A robot vacuum's brush deck swings in an opening in its underside; this part closes the gap round the deck and carries the lower half of its pivots. Sizes are in mm from the robot's centre on the floor, x left, y rearward, z up. The part lies in a recess between z 10 and 12.5, x ±94.7 and y -11.2 to 66.7, with 4 mm lobes round its screws and open above inside x ±91, y -9 to 64.5; its front right, x below 16 and y below -6, belongs to the battery door. Screws of 2.2 enter bosses at (82, -14) and (±97.5, 55). The deck's 5 mm pivots lie at y 59, z 20, x 69 to 76 on both sides, under fixed upper halves at x 72 to 75, and when the robot is lifted a ledge on the deck, at y -8 and x up to 74, must land here with less than 4 N. A removable frame, x ±88.5 and y -4.5 to 54, passes through, and a fingertip must get behind its two tabs at x ±48.5, y 55, z 5.8 to 7.4. A groove up to 0.5 mm deep, at y -2 to 1.5, runs in the robot's underside from each end of this frame to the wheel beside it, and crosses this part. 100,000 are needed a year.

The part is a flat frame with two small bearings, so one ABS moulding 2.5 mm thick does it, flush with the underside. The opening clears the removable frame by 0.8 mm at each side and 1 mm or more at front and rear. Behind each tab it runs back to y 62, which leaves about 7 mm. A fingertip is thicker than that, but the tabs hang at least 2.6 mm below this part, so only its rounded end has to dip in.

The front bar exists only on the left, from x 16, because the battery door fills the rest. It is 5 mm wide, and its top at z 12.5 catches the deck's ledge.

Two ribs 3 mm thick rise to z 20 at x ±72 to 75, right under the fixed upper halves. Each has a half-round seat of 5.3 mm for the 5 mm pivot, so the deck drops in from below and is trapped when this part is screwed on. The three screw heads sink 1.3 mm into the plate and stand out from the underside by about 0.5 mm.

The part in CadQuery (millimetres):

```python
"""Deck surround."""

import cadquery as cq

DRAFT = 0.6
CLEAR_D = 2.5
HEAD_SEAT_D = 4.8
FLOOR = 10
COVER_TOP = 12.5
COVER_SEAT = 11.3
WHEEL_X = 102
DECK_PIVOT = (59, 20)
FRAME_X = 88.5
CLIP_X = 48.5
SURROUND_SCREWS = [(82, -14), (97.5, 55), (-97.5, 55)]

COVER_T = COVER_TOP - FLOOR
floor = cq.Workplane("XY", origin=(0, 0, FLOOR))


def rect(x0, x1, y0, y1):
    return (
        floor.center((x0 + x1) / 2, (y0 + y1) / 2)
        .rect(x1 - x0, y1 - y0)
        .extrude(COVER_T)
    )


def surround_shape():
    rim = (
        floor.polyline([(-94.5, -5.7), (16.1, -5.7), (16.1, -11), (94.5, -11), (94.5, 66.5), (-94.5, 66.5)])
        .close()
        .extrude(COVER_T)
    )
    side_lugs = floor.pushPoints([(94.75, 55), (-94.75, 55)]).slot2D(5.5 + 7.5, 7.5).extrude(COVER_T)
    front_lug = floor.center(82, -11.5).slot2D(5 + 7.5, 7.5, 90).extrude(COVER_T)
    return rim.union(side_lugs).union(front_lug)


def floor_grooves():
    """A groove from each end of the roller frame to the wheel beside it."""
    return (
        cq.Workplane("YZ", origin=(FRAME_X, 0, 0))
        .polyline([(-2, FLOOR), (1.5, FLOOR), (1.5, FLOOR + 0.5)])
        .close()
        .extrude(WHEEL_X - 1 - FRAME_X)
        .mirror("YZ", union=True)
    )


opening = (
    rect(-FRAME_X - 0.8, FRAME_X + 0.8, -6, 55)
    .union(rect(-70, 70, 50, 58))
    .union(rect(CLIP_X - 15, CLIP_X + 15, 50, 62))
    .union(rect(-CLIP_X - 15, -CLIP_X + 15, 50, 62))
)
ears = (
    cq.Workplane("XY", origin=(0, 0, COVER_TOP))
    .pushPoints([(73.5, 59.4), (-73.5, 59.4)])
    .rect(3, 8.8)
    .extrude(DECK_PIVOT[1] - COVER_TOP, taper=DRAFT)
)
pivot = cq.Workplane("YZ").center(*DECK_PIVOT).circle(5.3 / 2).extrude(90, both=True)
screw_holes = floor.pushPoints(SURROUND_SCREWS).circle(CLEAR_D / 2).extrude(COVER_T)
head_seats = floor.pushPoints(SURROUND_SCREWS).circle(HEAD_SEAT_D / 2).extrude(COVER_SEAT - FLOOR)

result = (
    surround_shape()
    .cut(opening)
    .union(ears)
    .cut(pivot)
    .cut(floor_grooves())
    .cut(screw_holes)
    .cut(head_seats)
)
```
